Mechanics open a small hollow screw to let air out of the brake. Between services, its open end has to stay clean and dry. Design the cover.

Measured from the top of the screw's 11 mm hexagon, the stem is 7.4 mm thick and 11 mm long, tapered over the last 2.5 mm. A groove 6 mm across runs round it from 3 to 6.5 mm. The cover is pushed on and pulled off by hand, must not shake loose, and should not hang over the hexagon's corners, 12.5 mm across. Expect road salt, heat and drops of glycol brake fluid. One per caliper, 400,000 a year.

A soft cap that snaps into the stem's groove needs no second piece. EPDM stands glycol fluid and heat; it is pressed in a split mould and stripped off its pin.

Inside, a lip 5.6 mm across sits in the 6 mm groove, stretched by 6%, so it seals as well as holds. Its side toward the open end slopes over 1 mm and slides easily onto the stem. The other side is steep and catches the groove's shoulder when the cap is shaken or pulled.

The bore matches the 7.4 mm stem, and the closed end is 1.5 mm thick. The cap starts 0.3 mm above the hexagon, so it seats fully without touching. Outside it is 12 mm across, within the hexagon's corners, and slimmer near the open end, which leaves a step for the fingers to pull on. A shallow ring groove runs round the upper part.

The model, in CadQuery:

```python
"""Bleed cap."""

import cadquery as cq

BLEED_HEX = (15.5, 21)
BLEED_L = 32
BLEED_STEM = 7.4
BLEED_GROOVE_D = 6
BLEED_GROOVE = (24, 27.5)
CAP_D, CAP_L = 12, 12.5
STRETCH = 0.94

r, bore, lip = CAP_D / 2, BLEED_STEM / 2, BLEED_GROOVE_D / 2 * STRETCH
start, end, top = (z - BLEED_HEX[1] for z in (*BLEED_GROOVE, BLEED_L))

body = (
    cq.Workplane("XZ")
    .moveTo(0, top)
    .lineTo(0, CAP_L)
    .lineTo(r - 1.5, CAP_L)
    .tangentArcPoint((r, CAP_L - 1.5), relative=False)
    .lineTo(r, 8.5)
    .lineTo(r - 0.5, 8)
    .lineTo(r, 7.5)
    .lineTo(r, 5)
    .lineTo(r - 0.7, 4)
    .lineTo(r - 0.7, 0.3 + 0.5)
    .tangentArcPoint((r - 0.7 - 0.5, 0.3), relative=False)
    .lineTo(bore, 0.3)
    .lineTo(bore, start)
    .lineTo(lip, start + 1)
    .lineTo(lip, end - 0.4)
    .lineTo(bore, end)
    .lineTo(bore, top)
    .close()
    .revolve(360, (0, 0, 0), (0, 1, 0))
)

result = body
```
